A conveyor frame has an upper cross member at each end. Besides closing the frame, it holds a toothed belt's pulley shaft and idler. Datum: the middle of the member's length, at the height of the shaft's axis.

- It is welded between legs whose facing sides are 2700 mm apart, and rests on two struts at ±745 mm, whose tops are 33 mm below the axis.
- A 20 mm shaft crosses it at +1280 mm, to a bearing plate on its outer side.
- The idler is at -1260 mm, on a slotted plate on the inner side. Its M10 screw has a 16 mm head on the member's side of that plate, is tightened from outside, and slides 10 mm to tension the belt.
- A photocell with an M6 stud stands on top at -70 mm.
- The belt pulls shaft and idler together with up to 2.5 kN, 68 mm inside the member's centreline.
- 80 a year.

The belt squeezes this member lengthwise over 2.54 m, so I use rectangular tube standing on edge: 40 x 80 x 3 in S235, sawn to 2700 mm.

Two 28 mm holes go through both upright walls, 7 mm below the tube's middle. At +1280 mm the hole clears the 20 mm shaft by 4 mm all round. At -1260 mm it lets the screw's head lie inside the tube and bear on the idler plate. The head needs 16 + 10 = 26 mm over its travel, so the same drill serves both places.

At a hole about 490 mm² of steel remain. The belt's 2.5 kN gives 5 MPa there, and its 68 mm offset adds about 30 MPa in bending.

The photocell's M6 stud would find too little thread in a 3 mm wall. A 9 mm hole in the top takes a rivet nut instead.

The model, in build123d:

```python
"""Top end, along z with y up. The origin is the tube's middle, 7 mm above the brief's datum."""

from build123d import *

X, Y, Z = Vector(1, 0, 0), Vector(0, 1, 0), Vector(0, 0, 1)
RIVET_NUT = {5: (7, 11), 6: (9, 13), 8: (11, 16), 10: (13, 19)}  # hole, length
DRIVE_PLATE = 140
CONVEYOR_HALF_W = 1390
FRAME_TUBE = (40, 80, 2)
HEAVY_TUBE = (40, 80, 3)
SIDE_INNER = CONVEYOR_HALF_W - FRAME_TUBE[0]
TOP_Z = 708
EXIT_SENSOR_X = -70
PULLEY_X, PULLEY_Z, IDLER_X = SIDE_INNER - DRIVE_PLATE / 2, 701, -1260
LOW = (Align.CENTER, Align.CENTER, Align.MIN)


def pose(point=(0, 0, 0), z=Z, x=None):
    """A place whose own z points along z; its own y points up where it can."""
    return Location(Plane(point, x_dir=x or (X if abs(z.Z) > 0.5 else Z.cross(z)), z_dir=z))


def corner_radius(section):
    return min(2 * section[2], 12)


def box_tube(section):
    w, h, wall = section
    with BuildSketch() as s:
        RectangleRounded(w, h, corner_radius(section))
        RectangleRounded(w - 2 * wall, h - 2 * wall, corner_radius(section) - wall, mode=Mode.SUBTRACT)
    return s.sketch


def drill(d, mouths, way, depth):
    with Locations(*[pose(m, way) for m in mouths]):
        Cylinder(d / 2, depth, align=LOW, mode=Mode.SUBTRACT)


def wall_mouths(section, side, spots):
    """Places (across, along) on the wall that faces side, of a tube that lies along z."""
    out, across = (abs(side.X) * section[0] + abs(side.Y) * section[1]) / 2, Vector(abs(side.Y), abs(side.X))
    return [side * out + across * u + Z * v for u, v in spots]


def drill_wall(section, side, d, spots, both=False):
    drill(d, wall_mouths(section, side, spots), -side, abs(side.X) * section[0] + abs(side.Y) * section[1] if both else section[2])


def wall_nuts(section, side, m, spots):
    """A group of rivet nuts in a tube: thread, mouths and the way that they look."""
    return m, wall_mouths(section, side, spots), side


def drill_for_nuts(nuts, wall):
    for m, mouths, out in nuts:
        drill(RIVET_NUT[m][0], mouths, -out, wall)


TOP_END_NUTS = [wall_nuts(HEAVY_TUBE, Y, 6, [(0, EXIT_SENSOR_X)])]

with BuildPart() as p:
    extrude(box_tube(HEAVY_TUBE), SIDE_INNER, both=True)
    drill_wall(HEAVY_TUBE, X, 28, [(PULLEY_Z - TOP_Z, v) for v in (PULLEY_X, IDLER_X)], both=True)
    drill_for_nuts(TOP_END_NUTS, HEAVY_TUBE[2])

result = p.part
```
